Each roller axle of a skid conveyor has a fixed shaft, round which a tube with two wheels turns.

- The bed's side frames are 890 mm apart inside. A 1 mm shim goes between the shaft and each frame.
- Two ball bearings with a 30 mm bore sit on the shaft, centred 422 mm either side of its middle. The shaft is pushed through them at assembly.
- Worst load: 4.9 kN down on each bearing.
- Each end rests in a 5 mm plate next to the shim. The plate can't turn, and moves lengthwise with the shaft to tension a belt.
- An M12 bolt through each frame clamps the shaft. Tightening it must not turn the shaft.
- Sideways float beside the plate: 0.5 mm.
- 480 pieces a year, in a dusty hall.

The bearings fix the diameter at 30 mm, and the load leaves plenty in hand. Each bearing sits 19.5 mm from the middle of its support plate: 4.9 kN × 19.5 mm = 96 N·m, which is 36 MPa in a 30 mm shaft.

Since nothing along its length needs a step, the part is cut from ready-ground, hardened shafting. The surface then slides through the bearings and resists fretting. The length is 888 mm, the distance between the frames less two shims.

Each end has a flat, 2 mm deep and 5.5 mm long: the plate's 5 mm and the 0.5 mm float. It fits a D-shaped hole and keeps the shaft still while its bolt is tightened. The flats lie in the hard skin, which blunts an ordinary milling cutter, so they are ground, or milled with carbide made for hardened steel. The M12 holes are 32 mm deep and tapped in the core, which stays soft under the hard skin. Small 0.5 mm chamfers lead the ends into the bearings.

The model, in CadQuery:

```python
"""Axle shaft."""

import cadquery as cq

M12 = 12
SHAFT_EDGE = 0.5
BLIND = {5: 14, 8: 21, 10: 30, 12: 32}  # depth of blind tapped holes
SIDE_X = 450
SIDE_T = 5
INSIDE_X = SIDE_X - SIDE_T
BEARING_BORE = 30
SHIM_T = 1
AXLE_L = 2 * (INSIDE_X - SHIM_T)
END_FLOAT = 0.5
AXLE_FLAT, AXLE_FLAT_L = 2, SIDE_T + END_FLOAT  # keeps the shaft from turning with its bolt
BOTH = (-1, 1)

shaft = (
    cq.Workplane("YZ")
    .circle(BEARING_BORE / 2)
    .extrude(AXLE_L / 2, both=True)
    .faces("<X or >X")
    .edges()
    .chamfer(SHAFT_EDGE)
)
flats = (
    cq.Workplane("XY", origin=(0, 0, BEARING_BORE / 2))
    .pushPoints([(s * AXLE_L / 2, 0) for s in BOTH])
    .box(2 * AXLE_FLAT_L, BEARING_BORE, 2 * AXLE_FLAT)
)
shaft = shaft.cut(flats)
for s in BOTH:
    bore = (
        cq.Workplane("YZ", origin=(s * AXLE_L / 2, 0, 0))
        .circle(M12 / 2)
        .extrude(-s * BLIND[12])
    )
    shaft = shaft.cut(bore)

result = shaft
```
